- Forty a year, two for each leg of a powered exoskeleton.
- Function: reach round the back of the wearer's thigh and tie it to the frame on the outer side of the leg.
- Datum: the leg's centreline, seen from the side, and the frame's flat inner face.
- Frame: the flat runs from 46 to 7 mm behind the centreline. Nearer the centreline, clamp screws need the room.
- Thigh: 140 mm wide, its back 105 mm behind the centreline, with 5 mm of padding all round.
- On the inner side of the thigh, a flat bar 30 mm wide joins the two bands and carries the straps. Its middle lies 30 mm behind the centreline.
- Load: in rising from a chair, 87 N m at the hip acts 142 mm from the bands' middle, so each takes about 306 N, fore or aft.
- Worn over clothing; no sharp edges.

The force acts at mid-thigh, 79 mm from the band's fixed side, so the root of the U sees 306 N x 79 mm = 24 N m. A strip 34 mm wide and 4 mm thick keeps 25 mm of width at a pair of screw holes, or 67 mm³ of section modulus, which gives 363 MPa. Soft 5052 sheet would yield there, while 7075-T6 stands about 500.

The strip is laser cut flat with its holes, rolled, and tumbled to take off the edges. Two quarter bends of 69 mm inside radius with 16 mm between them leave 154 mm inside, or 144 with the padding. So large a radius can be rolled in the hard temper.

The outer leg is 35 mm long and ends 10 mm behind the centreline, clear of the clamps. Four M4 screws, 21 x 18 mm apart, resist the twist. The inner leg is 30 mm long to match the bar and has one M5 thread in its middle.

The part in FreeCAD (millimetres):

```python
"""Thigh band.

The origin is the free end of the outer leg, on the frame's face and 10 mm behind the centreline.
X runs rearward, Y inward across the thigh, and Z along the thigh from one edge of the band.
"""

import FreeCAD as App
import Part
from FreeCAD import Vector
from math import cos, radians, sin

CLEAR = {2.5: 2.9, 3: 3.4, 4: 4.5, 5: 5.5, 6: 6.6, 8: 9}

BAND_WIDTH = 34
BAND_T = 4
BAND_SCREW_U = (-39, -18)
THIGH_BAND_START, THIGH_CUFF_R, THIGH_CUFF_GAP, THIGH_CUFF_REAR = -10, 69, 16, -118
THIGH_CUFF_TURN = THIGH_CUFF_REAR + BAND_T + THIGH_CUFF_R
STRAP_BAR = (30, 13, 4)  # joins the bands' inner ends and carries both straps: width, overhang, thickness

TURN_X = THIGH_BAND_START - THIGH_CUFF_TURN  # where both bends begin
TURN_Y = BAND_T + THIGH_CUFF_R  # centre of the first bend
END_X = TURN_X - STRAP_BAR[0]
END_Y = 2 * TURN_Y + THIGH_CUFF_GAP


def u_turn(radius):
    """The edges of one face of the band, from the outer leg's free end to the inner leg's."""
    low, high = TURN_Y, TURN_Y + THIGH_CUFF_GAP
    x, c, s = TURN_X + radius, radius * cos(radians(45)), radius * sin(radians(45))
    a, b = Vector(0, low - radius, 0), Vector(TURN_X, low - radius, 0)
    p, q = Vector(x, low, 0), Vector(x, high, 0)
    d, e = Vector(TURN_X, high + radius, 0), Vector(END_X, high + radius, 0)
    return [
        Part.LineSegment(a, b).toShape(),
        Part.Arc(b, Vector(TURN_X + c, low - s, 0), p).toShape(),
        Part.LineSegment(p, q).toShape(),
        Part.Arc(q, Vector(TURN_X + c, high + s, 0), d).toShape(),
        Part.LineSegment(d, e).toShape(),
    ]


inner_end = Part.LineSegment(Vector(END_X, END_Y, 0), Vector(END_X, END_Y - BAND_T, 0)).toShape()
outer_end = Part.LineSegment(Vector(0, BAND_T, 0), Vector(0, 0, 0)).toShape()
profile = Part.Wire(u_turn(THIGH_CUFF_R + BAND_T) + [inner_end] + u_turn(THIGH_CUFF_R)[::-1] + [outer_end])
band = Part.Face(profile).extrude(Vector(0, 0, BAND_WIDTH))

# screws to the frame
holes = [
    Part.makeCylinder(CLEAR[4] / 2, BAND_T, Vector(THIGH_BAND_START - u, 0, BAND_WIDTH / 2 + k * 9), Vector(0, 1, 0))
    for u in BAND_SCREW_U for k in (-1, 1)
]
# strap bar's screw
holes.append(Part.makeCylinder(5 / 2, BAND_T, Vector(TURN_X - STRAP_BAR[0] / 2, END_Y - BAND_T, BAND_WIDTH / 2), Vector(0, 1, 0)))

result = band.cut(holes)
Part.show(result)
```
